We need the rear end wall of a small rover's body, 235 wide and 118 high. It ties four frame rails together and carries the controls. Origin at the centre, seen from inside, x right, y up, mm.

Rails are 14 wide and 12 high, in the corners, with M3 end threads at (±107,±53). Their 2 mm pins stand out 3.5 at (113.5,56.5), (113.5,-49.5), (-113.5,49.5), (-113.5,-56.5). Skins screw to the edges: side panels M2.5 at y = -45, 0, 45, 6 in from the outer face; lid M2.5 at x = 0 and floor M3 at x = ±50, both 5 in.

Controls: stop button, 16 mm thread, (-80,25); switch (-80,-25), reset (80,25) and charge socket (80,-25), 12 mm threads. The stop button's thread reaches 9.5 behind its panel face, including a 4 mm nut. Mass matters. Four a year, for dry sand.

Two needs pull against each other. The edges must hold threads, which wants thickness; the stop button can clamp 9.5 - 4 = 5.5 mm at most, which wants a thin panel. One piece milled from 10 mm 6061 gives both.

An M3 thread in the middle of a 10 mm edge keeps 3.5 mm of metal on each side. Behind the controls, six pockets leave a 2 mm skin, with 4 mm ribs between them. A rim of 14 mm at the sides and 12 mm at top and bottom stays solid, as wide as the rails that land on it. The pockets take out about 140 of 277 cm³, so some 0.38 kg. Their 6 mm corner radii let a stout cutter through.

The rail screws sit in counterbores 3.4 mm deep, so their heads don't stand out. The pin holes are reamed 4 mm deep from inside, and don't break the outer face. The wall is anodised gold.

CAD program (build123d, mm):

```python
"""Rear wall."""

from dataclasses import dataclass
from build123d import *

UP, DOWN = (0, 0, 1), (0, 0, -1)
PLUS_Y = (0, 1, 0)
MINUS_Y = (0, -1, 0)
ABOVE, BELOW = (Align.CENTER, Align.CENTER, Align.MIN), (Align.CENTER, Align.CENTER, Align.MAX)
PITCH = {2: 0.4, 2.5: 0.45, 3: 0.5, 4: 0.7}  # ISO metric coarse
CLEAR = {2: 2.2, 2.5: 2.7, 3: 3.4, 4: 4.5}
RUN_OUT = 3  # pitches of core hole under a blind thread


@dataclass(frozen=True)
class Holes:
    """Like holes: their mouths, the way the drill goes, diameter and depth; "plain", "tap" or "ream"; a counterbore or countersink."""

    at: list
    way: tuple
    d: float
    depth: float
    kind: str = "plain"
    through: bool = True
    counterbore: tuple = None
    countersink: float = None

    def places(self, lift=0):
        return [Plane(Vector(p) - Vector(self.way) * lift, z_dir=-Vector(self.way)).location for p in self.at]


def tapped(at, way, m, depth, through=False):
    return Holes(at, way, m, depth, "tap", through)


def cut(*sets):
    """Takes the holes out of the part being built."""
    for h in sets:
        with Locations(*h.places()):
            if h.kind == "tap" and not h.through:
                Cylinder((h.d - PITCH[h.d]) / 2, h.depth + RUN_OUT * PITCH[h.d], align=BELOW, mode=Mode.SUBTRACT)
            Cylinder(h.d / 2, h.depth, align=BELOW, mode=Mode.SUBTRACT)
            if h.counterbore:
                Cylinder(h.counterbore[0] / 2, h.counterbore[1], align=BELOW, mode=Mode.SUBTRACT)
            if h.countersink:
                Cone(h.d / 2, h.countersink / 2, (h.countersink - h.d) / 2, align=BELOW, mode=Mode.SUBTRACT)


def corners(x, y, z):
    return [(-x, -y, z), (x, -y, z), (x, y, z), (-x, y, z)]


FIT = 0.02  # the pin holes are wider than the pins by this much
FRAME_W = 235
FRAME_H = 118
WALL_T, WALL_SKIN, RIB_T, POCKET_R, POCKET_GRID = 10, 2, 4, 6, (3, 2)  # pockets and ribs inside the end walls
RAIL_W = 14
RAIL_H = 12
RAIL_SCREW = 10.5
RAIL_Y, RAIL_Z = FRAME_W / 2 - RAIL_SCREW, (FRAME_H - RAIL_H) / 2
POCKET_W = (FRAME_W - 2 * RAIL_W + RIB_T) / POCKET_GRID[0] - RIB_T
WALL_COLUMN = (-45, 0, 45)
WALL_SCREW = 6
FLOOR_END_Y = 50
FRAME_DOWEL = (2, 8)
FRAME_DOWEL_OUT = 3.5
RAIL_DOWEL = (4, 3.5)
WALL_RAIL_HOLES = Holes(corners(RAIL_Y, RAIL_Z, 0), UP, CLEAR[3], WALL_T, counterbore=(6, 3.4))
WALL_DOWEL_HOLES = Holes([(s * (FRAME_W / 2 - RAIL_DOWEL[0]), t * RAIL_Z + s * RAIL_DOWEL[1], WALL_T) for s in (-1, 1) for t in (-1, 1)], DOWN, FRAME_DOWEL[0] + FIT, FRAME_DOWEL_OUT + 0.5, "ream", False)
WALL_SIDE_HOLES = [tapped([(s * FRAME_W / 2, y, WALL_SCREW) for y in WALL_COLUMN], (-s, 0, 0), 2.5, 5.5) for s in (-1, 1)]
WALL_TOP_HOLE = tapped([(0, FRAME_H / 2, WALL_T / 2)], MINUS_Y, 2.5, 5.5)
WALL_FLOOR_HOLES = tapped([(s * FLOOR_END_Y, -FRAME_H / 2, WALL_T / 2) for s in (-1, 1)], PLUS_Y, 3, 6.5)
REAR_STOP_HOLE = Holes([(-80, 25, 0)], UP, 16.2, WALL_SKIN)
REAR_SWITCH_HOLE = Holes([(-80, -25, 0)], UP, 12.2, WALL_SKIN)
REAR_RESET_HOLE = Holes([(80, 25, 0)], UP, 12.2, WALL_SKIN)
REAR_CHARGE_HOLE = Holes([(80, -25, 0)], UP, 12.2, WALL_SKIN)


def wall_pockets(rib):
    """rib: the width of the level rib between the rows."""
    high = (FRAME_H - 2 * RAIL_H + rib) / POCKET_GRID[1] - rib
    with BuildSketch(Plane.XY.offset(WALL_SKIN)) as pockets:
        with GridLocations(POCKET_W + RIB_T, high + rib, *POCKET_GRID):
            RectangleRounded(POCKET_W, high, POCKET_R)
    return pockets.sketch


def end_wall(rib, *holes):
    pockets = wall_pockets(rib)
    with BuildPart() as wall:
        Box(FRAME_W, FRAME_H, WALL_T, align=ABOVE)
        extrude(pockets, amount=WALL_T, mode=Mode.SUBTRACT)
        cut(WALL_RAIL_HOLES, WALL_DOWEL_HOLES, *WALL_SIDE_HOLES, WALL_TOP_HOLE, WALL_FLOOR_HOLES, *holes)
    return wall.part


REAR_WALL_HOLES = (REAR_STOP_HOLE, REAR_SWITCH_HOLE, REAR_RESET_HOLE, REAR_CHARGE_HOLE)

result = end_wall(RIB_T, *REAR_WALL_HOLES)
```
